Cover for the robot's base. Datum: floor under the centre; x sideways, y rearward, z up. The base's outline is 490 by 544, crowned, with 98 corners.

Below, a skirt reaches up to z 92; its ribs centre the cover's rim 6.2 inside the outline, from z 82. Above, a lid lies on the cover at z 240, with a groove 1 deep. M4 screws at (±60, ±230) clamp both to metal seats at z 237.

Through the top pass posts, 19 round at (±146, −163) and 15.9 by 50.8 at (±146, 163), and leads, 20 by 30, at (±120, 130). Plugs between x ±90 and y ±175 are reached from above.

Front openings (x, z): camera 66 by 21 (0, 217); fisheye 48 by 11 (0, 171); lamps 70 by 14 (±139, 174); sonars 17 by 24 (±137, 217). Rear: the same sonars, and a door 250 by 88 (0, 141).

Kicks, mop water. 2,000 a year.

A closed, crowned cover with this many openings is a moulding: ABS, 3 mm thick, painted. It tapers all the way up, from 6.5 mm inside the outline at the rim to 27 at the top, so it leaves the mould upward. All openings for sensors, lamps and door face front or rear, and each stands square to one of two slides, so two slides form them all.

The rim starts at z 82 and overlaps the skirt by 10 mm, with 0.3 mm of play to its ribs.

In the top I leave a hatch of 184 by 360 mm, through which the plugs are reached once the cover is on. A lip 0.8 mm high surrounds it and fits the lid's groove, so water that creeps under the lid meets a step. The posts pass with 1 mm all round. Inside, the main walls meet in 1.5 mm radii. Below the camera the front carries a raised chin, with two slanting vents under its edges. The chin is solid and stands only 0.8 mm proud at its lower edge, so the wall is 3.8 mm thick there. At 2.3 mm proud the wall would be 5.3 mm thick, and the chin's face would be likely to sink and show through the paint. The chin's face fades into the wall 8 mm higher up, so its slanting edges still run the length of the vents.

The part in CadQuery (millimetres):

```python
"""Base shell."""

import math
import cadquery as cq

WALL = 3
GATE_SINK, GATE_SINK_L = 0.5, 4  # the opening for a bonded pane has a recess beside the pane's gate
INSIDE_R = WALL / 2
BASE_W, BASE_L, CORNER_R = 490, 544, 98
END_CROWN, SIDE_CROWN = 750, 2500  # radii of the base's ends and sides, seen from above
SHELL_ROWS = [(82, 6.5), (192, 11), (232, 21), (240, 27)]  # height, and how far in from the outline
BASE_TOP = SHELL_ROWS[-1][0]
LAMP_X, LAMP_Z, LAMP_L, LAMP_H = 139, 174, 70, 14
SONAR_X = 137
SONAR_Z = 217
SONAR_W = 17
SONAR_H = 24
WINDOW_Z, WINDOW_W, WINDOW_H = 217, 66, 21
CHIN_W, CHIN_Z, CHIN_H, CHIN_SLANT, CHIN_PROUD = 66, 179, 12, 20, 0.9  # a low facet under the camera window; it is solid, and 0.8 proud at its lower edge, which keeps the wall under 4
FISHEYE_Z = 171
FISHEYE_W = 48
FISHEYE_H = 11
VENT_X, VENT_Z, VENT_L, VENT_W = 48, 179, 18, 5  # under the chin's two slanting edges
CHARGE_Z, CHARGE_W, CHARGE_H = 141, 250, 88  # opening in the rear wall for the charging block, which is the battery's door
CLEAR = {3: 3.4, 4: 4.5, 5: 5.5, 6: 6.6, 8: 9}  # clearance holes
SHELL_SCREWS = [(x, y) for x in (-60, 60) for y in (-230, 230)]
HATCH_W, HATCH_L, HATCH_R, HATCH_LIP = 184, 360, 20, 0.8  # the shell's leads are plugged in through its top, which the lid then covers
POST_X = 146
POST_Y = 163
POST_D = 19.05
BLADE_T = 15.875
BLADE_L = 50.8
POSTS = [(x, y) for y in (-POST_Y, POST_Y) for x in (-POST_X, POST_X)]
HARNESS_X, HARNESS_Y, HARNESS_W, HARNESS_L = 120, 130, 20, 30  # the way for the leads, beside the rear posts
HARNESS_R = 6


def quarter(z, inset):
    """Points on a quarter of the robot's outline from above, so far in, from the middle of a side to the middle of the front."""
    side, end = cq.Vector(BASE_W / 2 - SIDE_CROWN, 0, z), cq.Vector(0, END_CROWN - BASE_L / 2, z)
    to_side, to_end, apart = SIDE_CROWN - CORNER_R, END_CROWN - CORNER_R, (end - side).Length
    along, way = (to_side**2 - to_end**2 + apart**2) / (2 * apart), (end - side).normalized()
    centre = side + way * along + cq.Vector(way.y, -way.x, 0) * math.sqrt(to_side**2 - along**2)
    a, b = (centre - side).normalized(), (centre - end).normalized()
    corner = [centre + n * (CORNER_R - inset) for n in (a, (a + b).normalized(), b)]
    return [cq.Vector(BASE_W / 2 - inset, 0, z), *corner, cq.Vector(0, inset - BASE_L / 2, z)]


def plan(z, inset):
    """The whole outline: crowned ends and sides, round corners."""
    points = quarter(z, inset)
    half = points[1:] + [cq.Vector(-p.x, p.y, z) for p in points[3::-1]]
    points = [cq.Vector(sign * p.x, sign * p.y, z) for sign in (1, -1) for p in half]
    return cq.Wire.assembleEdges(
        [cq.Edge.makeThreePointArc(*(points[(k + i) % 16] for i in range(3))) for k in range(0, 16, 2)]
    )


def ring(rows):
    """A body on that outline, straight from row to row of (height, inset)."""
    return cq.Workplane(obj=cq.Solid.makeLoft([plan(*row) for row in rows], True))


def tapered(w, h, r, rows):
    """A rounded block through rows of (z, inset)."""
    outlines = [
        cq.Sketch()
        .rect(w - 2 * inset, h - 2 * inset)
        .vertices()
        .fillet(r - inset)
        .moved(cq.Location(cq.Vector(0, 0, z)))
        for z, inset in rows
    ]
    return cq.Workplane("XY").placeSketch(*outlines).loft(ruled=True)


def shell_inset(z):
    (z0, a), (z1, b) = next(pair for pair in zip(SHELL_ROWS, SHELL_ROWS[1:]) if z <= pair[1][0])
    return a + (b - a) * (z - z0) / (z1 - z0)


def facing(x, z, body):
    """The body moved to the shell's front at x, with its z pointing to -y."""
    r = END_CROWN - shell_inset(z)
    y = END_CROWN - BASE_L / 2 - math.sqrt(r**2 - x**2)
    return body.rotate((0, 0, 0), (1, 0, 0), 90).translate((x, y, z))


def outer_body():
    """The base shell, with the chin under its camera window."""
    low, high = CHIN_W / 2, CHIN_W / 2 + CHIN_H / math.tan(math.radians(CHIN_SLANT))
    chin = (
        cq.Workplane("XZ")
        .polyline([(-low, CHIN_Z), (low, CHIN_Z), (high, CHIN_Z + CHIN_H), (-high, CHIN_Z + CHIN_H)])
        .close()
        .extrude(BASE_L)
        .intersect(ring([
            (CHIN_Z - 1, shell_inset(CHIN_Z) - CHIN_PROUD),
            (CHIN_Z + CHIN_H + 1, shell_inset(CHIN_Z + CHIN_H) + 0.5),
        ]))
    )
    return ring(SHELL_ROWS).union(chin)


def inner_body():
    """The space inside the shell, rounded along its top."""
    (z0, a), (z1, b), (z2, c), (z3, d) = SHELL_ROWS
    rows = [
        (z0 - WALL * 20, a + WALL - WALL * 20 * (b - a) / (z1 - z0)),
        (z1 - WALL * 0.15, b + WALL),
        (z2 - WALL * 0.45, c + WALL * 0.93),
        (z3 - WALL, d + WALL * 0.5),
    ]
    return ring(rows).faces(">Z").edges().fillet(INSIDE_R)


def oval(w, h, rows):
    return tapered(w, h, min(w, h) / 2 - 0.5, rows)


def gate_recess():
    """Across an opening's edge that runs along x; its z points out of the wall."""
    recess = tapered(GATE_SINK_L, 2 * GATE_SINK, 0.3, [(-WALL - 2, 0.05), (1, -0.05)])
    return cq.Workplane(obj=recess.val().toNURBS())


def base_openings():
    """Lamps, sonar seats, camera window, fisheye and vents in the base's front; each stands square to the slide that forms it."""
    through = [(-12, 0.2), (12, -0.2)]
    return [
        *(facing(x, LAMP_Z, oval(LAMP_L, LAMP_H, [(-16, 0.2), (16, -0.2)])) for x in (-LAMP_X, LAMP_X)),
        *(facing(x, SONAR_Z, oval(SONAR_W, SONAR_H, through)) for x in (-SONAR_X, SONAR_X)),
        facing(0, WINDOW_Z, tapered(WINDOW_W, WINDOW_H, 4, through)),
        facing(0, FISHEYE_Z, oval(FISHEYE_W, FISHEYE_H, through)),
        *(
            facing(side * VENT_X, VENT_Z, oval(VENT_L, VENT_W, through).rotate((0, 0, 0), (0, 0, 1), side * CHIN_SLANT))
            for side in (-1, 1)
        ),
    ]


def rear_openings():
    sonars = [opening.rotate((0, 0, 0), (0, 0, 1), 180) for opening in base_openings()[2:4]]
    charge = (
        tapered(CHARGE_W, CHARGE_H, 8, [(-25, -0.2), (5, -0.8)])
        .rotate((0, 0, 0), (1, 0, 0), -90)
        .translate((0, BASE_L / 2, CHARGE_Z))
    )
    return [*sonars, charge]


def hatch(grow, rows):
    return tapered(HATCH_W + 2 * grow, HATCH_L + 2 * grow, HATCH_R + grow, rows)


def slot_ways(screws):
    """The ways for posts, harness and screws through the shell's top."""
    def top():
        return cq.Workplane("XY", origin=(0, 0, BASE_TOP - WALL))

    return [
        top().pushPoints(POSTS[:2]).circle(POST_D / 2 + 1).extrude(WALL),
        top().pushPoints(POSTS[2:]).rect(BLADE_T + 2, BLADE_L + 2).extrude(WALL).edges("|Z").fillet(1),
        top()
        .pushPoints([(-HARNESS_X, HARNESS_Y), (HARNESS_X, HARNESS_Y)])
        .rect(HARNESS_W, HARNESS_L)
        .extrude(WALL)
        .edges("|Z")
        .fillet(HARNESS_R),
        top().pushPoints(screws).circle(CLEAR[4] / 2).extrude(WALL),
    ]


shell = outer_body().cut(inner_body())
for way in slot_ways(SHELL_SCREWS):
    shell = shell.cut(way)
shell = (
    shell
    .union(hatch(WALL, [(BASE_TOP - 1, 0), (BASE_TOP + HATCH_LIP, 0.1)]))
    .cut(hatch(0, [(BASE_TOP - WALL - 1, 0), (BASE_TOP + HATCH_LIP + 1, 0.15)]))
)
for opening in base_openings():
    shell = shell.cut(opening)
shell = shell.cut(facing(0, WINDOW_Z + WINDOW_H / 2, gate_recess()))
for opening in rear_openings():
    shell = shell.cut(opening)

result = shell
```
